Under a pool robot, a strip brush 242 × 12 mm with a 2.2 mm back is shaken sideways by 2 mm at 47 Hz; this part holds the strip and takes the motion from a 14 mm disc that turns 1 mm off centre. Using the disc's shaft as x 0, y 0 and the floor as z 0, the disc occupies z 19.7 to 23.7, and the strip's back starts at z 15.5, with 5.4 mm holes at x ±40 and ±115. End guides at x ±140 to ±143 are 12.4 mm wide, with floors at z 15.35; forks at x ±24 reach from z 19 to a ceiling at z 24, with slots 2.8 mm wide there and 1° a side wider downward. Sandy, chlorinated water is the only lubricant. The bristles resist with about 3 N. Annual quantity: 20,000.

Sliding at 47 Hz with only water as lubricant calls for acetal, and injection moulding makes plate, web and yoke in one. The plate is 292 × 12 × 2.4 mm, so at full stroke its ends still reach 2 mm past the guides.

An upright web, 2.4 mm thick at its foot, stiffens the long plate. After draft it runs in the forks with about 0.35 mm a side, which limits its sideways swing near the drive. It ends 0.2 mm under the ceiling.

The yoke's window is about 14.3 mm along x at the disc, which drives it with little play. Across, it is 18 mm: the disc needs 16 mm for its own travel and runs free.

Four bosses take 9.5 mm screws. Spigots under them are 1.8 mm long, so a washer squeezes the strip's 2.2 mm back by 18% and no more.

CAD program (FreeCAD, mm):

```python
"""Brush carrier."""

import math
import FreeCAD as App
import Part
from FreeCAD import Vector

THIN_WALL = 2.4
DRAFT, LEAST_DRAFT = 1.0, 0.6
PILOT = 2.9
BOSS = 7.6
TUB_X = 143
TUB_Z = 24
BRUSH_WIDE = 12
BRUSH_Z = 15.5
BRUSH_SCREWS = (-115, -40, 40, 115)
BRUSH_SPIGOT = 1.8  # a washer seats on it, and squeezes the strip's back 18%
ECCENTRIC = 1
ECCENTRIC_D = 14
FLAP_SPIGOT = (5.4, 1.2)  # the first is the spigots' diameter; the second is not used here
Z = Vector(0, 0, 1)


def tan(degrees):
    return math.tan(math.radians(degrees))


def centred(width, height, z, r=0):
    """A rectangular wire around the z axis, with corners of radius r."""
    x, y = width / 2, height / 2
    if not r:
        return Part.makePolygon([Vector(-x, -y, z), Vector(x, -y, z), Vector(x, y, z), Vector(-x, y, z), Vector(-x, -y, z)])
    u, v = x - r, y - r
    return Part.Wire([
        Part.makeLine(Vector(-u, -y, z), Vector(u, -y, z)),
        Part.makeCircle(r, Vector(u, -v, z), Z, 270, 360),
        Part.makeLine(Vector(x, -v, z), Vector(x, v, z)),
        Part.makeCircle(r, Vector(u, v, z), Z, 0, 90),
        Part.makeLine(Vector(u, y, z), Vector(-u, y, z)),
        Part.makeCircle(r, Vector(-u, v, z), Z, 90, 180),
        Part.makeLine(Vector(-x, v, z), Vector(-x, -v, z)),
        Part.makeCircle(r, Vector(-u, -v, z), Z, 180, 270),
    ])


def pad(width, depth, r, height, draft):
    """A rectangular prism on BRUSH_Z; the draft narrows it on its way."""
    inset = height * tan(draft)
    start = centred(width, depth, BRUSH_Z, r)
    finish = centred(width - 2 * inset, depth - 2 * inset, BRUSH_Z + height, r - inset if r else 0)
    return Part.makeLoft([start, finish], True, True)


def peg(start, way, length, d, draft):
    """A pin, boss or hole of diameter d at its start, narrowing by the draft."""
    return Part.makeCone(d / 2, d / 2 - length * tan(draft), length, start, way)


def pilot(start, way, depth):
    """The cored hole in which a 3.5 screw forms its thread."""
    return peg(start, way, depth, PILOT, LEAST_DRAFT)


def yoke_window():
    """The eccentric drives the carrier along x, and runs free along y."""
    return pad(ECCENTRIC_D + 0.15, ECCENTRIC_D + 2 * ECCENTRIC + 2, 1.5, 9, -LEAST_DRAFT)


end, high = TUB_X + 3, TUB_Z - 0.2 - BRUSH_Z
carrier = pad(2 * end, BRUSH_WIDE, 2, THIN_WALL, DRAFT)
carrier = carrier.fuse(pad(2 * end - 1, THIN_WALL, 0, high, DRAFT))
carrier = carrier.fuse(pad(ECCENTRIC_D + 6, ECCENTRIC_D + 2 * ECCENTRIC + 8, 4, high - 0.5, DRAFT))
carrier = carrier.removeSplitter().cut(yoke_window())
for x in BRUSH_SCREWS:
    carrier = carrier.fuse(peg(Vector(x, 0, BRUSH_Z), Z, high - 0.5, BOSS, DRAFT))
    carrier = carrier.fuse(peg(Vector(x, 0, BRUSH_Z), -Z, BRUSH_SPIGOT, FLAP_SPIGOT[0], DRAFT)).removeSplitter()
    carrier = carrier.cut(pilot(Vector(x, 0, BRUSH_Z - BRUSH_SPIGOT), Z, high + BRUSH_SPIGOT))

result = carrier.removeSplitter()
Part.show(result)
```
